4,000 a year of a packing piece for the elbow of a wooden arm kit. The elbow uses the same flat axle as the wider shoulder, and the spare length has to be taken up on both sides.

- Axle: shank 9 x 3 mm, with 44.5 mm between its head and its wedge.
- The elbow's own plates measure 37.5 mm over their outer faces. One piece goes on each side of them, and about 1 mm of end play should remain.
- The axle's head is 26 mm wide and 3 mm thick; the plate's end behind is only 20 mm wide.
- The piece turns with the axle and slides on by hand.

There is 44.5 - 37.5 = 7 mm to fill. Two thicknesses of 3 mm board take 6 mm and leave the 1 mm of play, so one plain layer on each side is right. The discs are laser-cut from the kit's 3 mm MDF and save a second length of axle.

A diameter of 30 mm supports the whole 26 mm head, which would otherwise overhang the plate's 20 mm end. The slot in the middle is 9.3 x 3.3 mm, so the disc slips over the shank by hand and turns with it. Nothing rubs between disc and head.

Two 4 mm holes stand 9.5 mm either side of the slot's middle, with 3.5 mm of wood outside them. The disc is the same on both faces, so it cannot go on the wrong way round.

CAD program (OpenSCAD, mm):

```openscad
// Elbow disc.

$fn = 96;

T = 3;
EASE = 0.3;  // a keyway, T-slot or bearing hole is this much larger than what it takes
AXLE_W = 9;
DISC_D = 30;
DISC_HOLE = 4;
DISC_HOLE_AT = 9.5;

// A slot that a flat axle slides through.
module keyway() {
    square([AXLE_W + EASE, T + EASE], center = true);
}

linear_extrude(height = T, center = true)
    difference() {
        circle(d = DISC_D);
        keyway();
        for (y = [-DISC_HOLE_AT, DISC_HOLE_AT])
            translate([0, y])
                circle(d = DISC_HOLE);
    }
```
